- Front cover over the two terminal screws at one end of a two-pole circuit breaker. It also carries the printed terminal marks, about 13 x 6 mm.
- One shape must serve both ends of the case: 2,000,000 a year.
- Datum: the case's end, its front face and the middle of its width.
- Seat: a recess 16 mm wide and 2.3 mm deep, from the case's end to the nose at 20 mm.
- A rivet boss crosses the whole recess, 12.5 mm from the end. It takes up the floor from 9.8 to 15.2 mm and rises to 1.05 mm behind the front face.
- Screws are reached through 6.2 mm holes in the case, 6 mm from the end and 4.3 mm to each side. The driver must pass straight through.
- The case offers two pairs of catch edges, all 5.4 mm behind the front face. One pair is 17.6 mm from the end and 5.65 mm to each side. The other is 2.4 mm from the end and 7.05 mm to each side.
- Fitted once, by a push from the front. It carries no working load.
- Live parts lie behind it; air reaches 60 °C.

This cover has to snap on once, let two drivers through and leave a flat field for print. Flame-retardant PA6 suits a part so near live terminals, and injection moulding forms plate and legs in one piece.

- **Plate:** 15.8 x 19.95 mm. It fills the 2.3 mm recess round the holes, then thins to 1 mm beyond 9.7 mm from the end, because the rivet boss lies under the marking field. The plate clears it by only 0.05 mm, so it must not be made thicker there.
- **Holes:** 6.2 mm, in line with the case's. Only 0.5 mm remains beside each, and the recess wall stands 0.1 mm away to back it.
- **Legs:** 0.75 mm thick with 0.5 mm barbs. Each bends 0.45 mm on the way in, a strain of about 1.5 × 0.75 × 0.45 / 3.2² = 5 %, which polyamide takes for a single fitting.
- **End pair:** only 1 mm wide and set far out, so that it fits the corners outside the holes.

The shape is symmetrical across its width, so it also fits the other end, turned round.

CAD program (build123d, mm):

```python
"""Terminal cap. Y runs from the end of the case towards the nose."""

from build123d import *

HEIGHT = 85
SHOULDER = -44
MID = HEIGHT / 2
DRAFT = 0.6
POLE = 4.3  # pole centres and case seams, each side of the middle
INNER = 7.9
NOSE_HEIGHT = 45
NOSE_LOW = MID - NOSE_HEIGHT / 2
CAP_THICK = 2.3
CORNER = 1.5
LEG_OUT, LEG_THICK, LEG_WIDE, BARB = 5.6, 0.75, 3, 0.5  # snap legs
CAP_CATCH = -38.6
CAP_LEGS = [(17.6, LEG_OUT, LEG_WIDE), (2.4, 7, 1)]  # a pair at each end of the cap: distance from the case's end, outer face, width
SCREW_Y, DRIVER_HOLE = 6, 6.2


def outline(*points):
    """A face from corners (x, y) or (x, y, radius)."""
    area = sum(a[0] * b[1] - a[1] * b[0] for a, b in zip(points, points[1:] + points[:1]))
    face = Face(Wire.make_polygon([p[:2] for p in (points if area > 0 else points[::-1])]))
    for p in (p for p in points if len(p) > 2):
        face = face.fillet_2d(p[2], [face.vertices().sort_by_distance((*p[:2], 0))[0]])
    return face


def patch(x0, x1, y0, y1):
    return outline((x0, y0), (x1, y0), (x1, y1), (x0, y1))


def across(points, half, mode=Mode.ADD):
    """Extrudes a side profile of corners (Y, Z) to both sides."""
    extrude(Plane.YZ * outline(*points), half, dir=(1, 0, 0), both=True, mode=mode)


def snap_legs(y, root, seat, catch, out=LEG_OUT, wide=LEG_WIDE):
    """Two legs from Z = root that hook behind the shells at Z = catch."""
    inside, barb = out - LEG_THICK, out + BARB
    for s in (-1, 1):
        leg = [(inside, root), (inside + 0.1, catch - 1.2), (out - 0.1, catch - 1.2), (barb, catch - 0.3), (barb, catch),
               (out, catch), (out, seat), (barb, seat), (barb + 0.1, root)]
        blade = Solid.extrude(Plane.XZ.offset(wide - y) * outline(*[(s * x, z) for x, z in leg]), (0, 2 * wide, 0))
        taper = Solid.extrude_taper(patch(-8, 8, y - wide / 2, y + wide / 2), (0, 0, root - catch + 2), DRAFT)
        add(blade & taper.mirror(Plane.XY).translate((0, 0, root)))


long = NOSE_LOW - 0.05
with BuildPart() as cap:
    across([(0, -CAP_THICK), (0, 0, CORNER), (long, 0), (long, -1), (SCREW_Y + 3.7, -1), (SCREW_Y + 3.7, -CAP_THICK)], INNER)
    with Locations(*[(s * POLE, SCREW_Y) for s in (-1, 1)]):
        Hole(DRIVER_HOLE / 2)
    with BuildSketch(), Locations((0, 14.5)):  # marking panel
        RectangleRounded(13.4, 6.2, 0.9)
    extrude(amount=-0.15, mode=Mode.SUBTRACT)
    for y, out, wide in CAP_LEGS:
        snap_legs(y, -1, -CAP_THICK, SHOULDER - CAP_CATCH - 0.05, out, wide)

result = cap.part
```
